The steering arm of a model-car servo is built on a splined aluminium hub. From the hub's underside up, the hub is a 10 mm collar to 2.5 mm, an 8 mm neck to 3.3 mm, a band with four flats 8.4 mm apart and 10 mm over its corners to 5.8 mm, then the neck again to 6.7 mm, where a screw must stay reachable. Steering links are attached by ball studs in 1.5 mm holes, at distances from 8 to 19 mm from the axis in steps of 3 mm or less. The servo's roof is 0.2 mm below the datum, and there is 9 mm of room above it. Stalls of 1.42 N m come every few minutes, wet or dry. 5,000 a year.

Five holes at 2.75 mm pitch on one arm would leave only 1.25 mm between them. So I use two opposite arms with three holes each at 4.5 mm pitch, staggered: 10, 14.5 and 19 mm on one, 8, 12.5 and 17 mm on the other. Together they step by 2 or 2.5 mm.

The arm is PA6-GF30, moulded round the hub, so there is no play between them to begin with. The four flats carry the torque at about 58 MPa peak pressure at stall. Plastic above and below the band, 0.9 and 0.8 mm, locks it lengthwise.

A stall on the 19 mm hole is 75 N. Where the arm leaves the hub pad it is 8.9 mm wide and 3.8 mm thick, so 75 x 13.2 mm bends it to 20 MPa. Toward the tip it thins to 3.1 mm. The pad round the hub is 11.7 mm across, leaving 1.65 mm of plastic outside the flats.

CAD program (CadQuery, mm):

```python
"""Horn."""

import math
import cadquery as cq

SIDES = (1, -1)
EDGE_R = 0.3
HUB_Z, HORN_Z, ARM_Z, PAD_Z = 39.8, 42.3, 46.1, 46.5
ARMS = {1: (23.1, 10.0), -1: (21.1, 8.0)}  # tip and first hole; the holes of the two arms are staggered
HOLES, HOLE_PITCH, HOLE_D = 3, 4.5, 1.5
ARM_ROOT_W, ARM_TIP_W, ARM_TIP_T = 9.3, 8.1, 3.1
PAD_W, PAD_BULGE, PAD_R = 11.7, 0.8, 0.8
HUB_D, HUB_NECK_D, HUB_FLATS, HUB_BAND_Z, HUB_BAND_H = 10.0, 8.0, 8.4, 43.1, 2.5  # band and flats


def tan(degrees):
    return math.tan(math.radians(degrees))


def polar(r, degrees):
    return r * math.cos(math.radians(degrees)), r * math.sin(math.radians(degrees))


def drafted(outline, z0, z1, angle):
    """A prism that has the outline's size at z0 and narrows toward z1."""
    inset = abs(z1 - z0) * tan(angle)
    return cq.Workplane(obj=cq.Solid.makeLoft([outline(z0).val(), outline(z1, inset).val()], True))


HUB_H = PAD_Z - HUB_Z


def arms_outline(z, inset=0.0):
    root, end = ARM_ROOT_W / 2 - inset, ARM_TIP_W / 2 - inset
    outline = cq.Workplane("XY", origin=(0, 0, z)).moveTo(0, -root)
    for s in SIDES:
        tip = ARMS[s][0]
        x = s * (tip - ARM_TIP_W / 2)
        outline = (
            outline.lineTo(x, -s * end)
            .threePointArc((s * (tip - inset), 0), (x, s * end))
            .lineTo(0, s * root)
        )
    return outline.close()


def pad_outline(z, inset=0.0):
    """Four bulged sides, joined by tangent corner arcs."""
    half = PAD_W / 2
    side_r = ((half - PAD_BULGE) ** 2 + PAD_BULGE**2) / (2 * PAD_BULGE)
    side_x = half - side_r  # centre of the side's arc
    corner = (side_x + math.sqrt(2 * (side_r - PAD_R) ** 2 - side_x**2)) / 2  # centre of the corner's arc, x = y
    turn = math.asin(corner / (side_r - PAD_R))
    x = side_x + (side_r - inset) * math.cos(turn)
    y = (side_r - inset) * math.sin(turn)
    reach, b = math.hypot(x, y), math.degrees(math.atan2(y, x))

    outline = cq.Workplane("XY", origin=(0, 0, z)).moveTo(x, -y)
    for a in range(0, 360, 90):
        outline = outline.threePointArc(polar(half - inset, a), polar(reach, a + b)).threePointArc(
            polar(corner * math.sqrt(2) + PAD_R - inset, a + 45), polar(reach, a + 90 - b)
        )
    return outline.close()


def hub_outside():
    """The neck and the band, which lie within the horn."""
    neck = cq.Workplane("XY").circle(HUB_NECK_D / 2).extrude(HUB_H)
    band_plane = cq.Workplane("XY", origin=(0, 0, HUB_BAND_Z - HUB_Z))
    band = (  # four flats drive the horn
        band_plane.circle(HUB_D / 2)
        .extrude(HUB_BAND_H)
        .intersect(band_plane.rect(HUB_FLATS, HUB_FLATS).extrude(HUB_BAND_H))
    )
    return neck.union(band)


def horn_outside():
    """In the hub's frame: the long arm lies along +x."""
    under, top, half = HORN_Z - HUB_Z, ARM_Z - HUB_Z, PAD_W / 2
    horn = drafted(arms_outline, top - EDGE_R, under, 1)
    for s, (tip, _) in ARMS.items():  # the arms thin toward their tips
        wedge = (
            cq.Workplane("XZ")
            .polyline([(s * half, under), (s * tip, under), (s * tip, top - ARM_TIP_T)])
            .close()
            .extrude(PAD_W, both=True)
        )
        horn = horn.cut(wedge)
    horn = horn.union(arms_outline(top - EDGE_R).extrude(EDGE_R))
    horn = horn.faces(">Z").edges().fillet(EDGE_R - 0.05)
    horn = horn.union(drafted(pad_outline, top - EDGE_R, under, 1))
    horn = horn.union(drafted(pad_outline, top - EDGE_R, HUB_H, 3))
    return horn.faces(">Z").edges().fillet(EDGE_R)


def horn_holes():
    return [(s * (first + k * HOLE_PITCH), 0) for s, (_, first) in ARMS.items() for k in range(HOLES)]


holes = cq.Workplane("XY").pushPoints(horn_holes()).circle(HOLE_D / 2).extrude(HUB_H)

result = horn_outside().cut(hub_outside()).cut(holes)
```
